This piece covers the back of the thumb on an air-driven glove and carries two rigid supports, 16 mm wide, at x -30 to -10 and x 10 to 21 mm, counted from the thumb's end joint toward the tip; from the second a tongue 9.8 mm wide reaches back to x 7, and their nearest stitches are at x -14.5 and 8.5. The joint bends from 0 to 60° with its axis 10 mm under the cloth, and rests at 6°. The cuff's edge, to which it is sewn, runs from x -43, y 9 to x -8.5, y -27.5, with y negative toward the palm, and a palm panel 25 mm wide meets it from x -2 round the tip at x 38. The thumb itself ends at x 24. Yearly need: 20,000.

At 60° the back must find 10.5 mm more length (1.05 rad x 10 mm). A seam over the joint would be the stiffest place in the piece, so I cut the back in one length from 1.5 mm faced neoprene with a die.

Between the supports' stitches 23 mm of cloth is free. If that took the whole 10.5 mm, at an assumed 0.5 MPa and 25 x 1.5 mm of section, it would pull with about 9 N. The thumb can also slide in its pocket, which is 14 mm longer than the thumb, so the real pull should be lower; that is to be tested.

The sides run parallel, 25 mm apart, to a tip with 10.5 mm corners that a sewing machine can follow. Behind the joint the piece widens toward the palm until it meets the cuff's slanting edge.

The part in CadQuery (millimetres):

```python
"""Thumb back."""

import cadquery as cq

THIN = 1.5  # faced neoprene of the fingers
FINGER_R = 11.5
THUMB_HALF = 12.5
PALM_STRIP = 4
THUMB_END = 38
CURL = 6  # of every joint at rest, with its bellows vented
THUMB_WEB = -2  # from the last joint: where the thumb's back widens toward the palm, and its seam begins
THUMB_BACK = [(-30, THUMB_HALF, 0), (-43, 9, 0), (-8.5, -27.5, 0), (-5, -25, 1), (-7, -16, 3), (THUMB_WEB, -THUMB_HALF, 0)]  # from the last joint: along the cuff's edge to the corner on the palm's side; x, y, radius


def back_panel(lead, half, end):
    """The sizes of a back that bends over the last joint, for band."""
    return lead, 2 * half, FINGER_R - THIN, CURL, [(end, side * half, half - PALM_STRIP / 2) for side in (-1, 1)], THIN


THUMB_BACK_PANEL = back_panel(THUMB_BACK, THUMB_HALF, THUMB_END)


def pattern(corners, thickness):
    """A flat piece from its corners: x, y and radius."""
    piece = cq.Workplane("XY").polyline([corner[:2] for corner in corners]).close().extrude(thickness)
    for x, y, radius in corners:
        if radius:
            corner = cq.selectors.NearestToPointSelector((x, y, thickness / 2))
            piece = piece.edges("|Z").edges(corner).fillet(radius)
    return piece


def band(lead, width, radius, angle, tail, thickness):
    """A strip that lies on z = 0 up to the origin, bends down, and runs on straight."""
    strip = pattern([(0, width / 2, 0), *lead, (0, -width / 2, 0)], thickness)
    bend = (
        cq.Workplane("YZ")
        .rect(width, thickness)
        .extrude(1, combine=False)
    ) if False else (
        cq.Workplane("YZ")
        .center(0, thickness / 2)
        .rect(width, thickness)
        .revolve(angle, (0, -radius - thickness / 2), (1, -radius - thickness / 2))
    )
    end = pattern([(0, -width / 2, 0), *tail, (0, width / 2, 0)], thickness).rotate((0, 0, -radius), (0, 1, -radius), angle)
    return strip.union(bend).union(end)


result = band(*THUMB_BACK_PANEL)
```
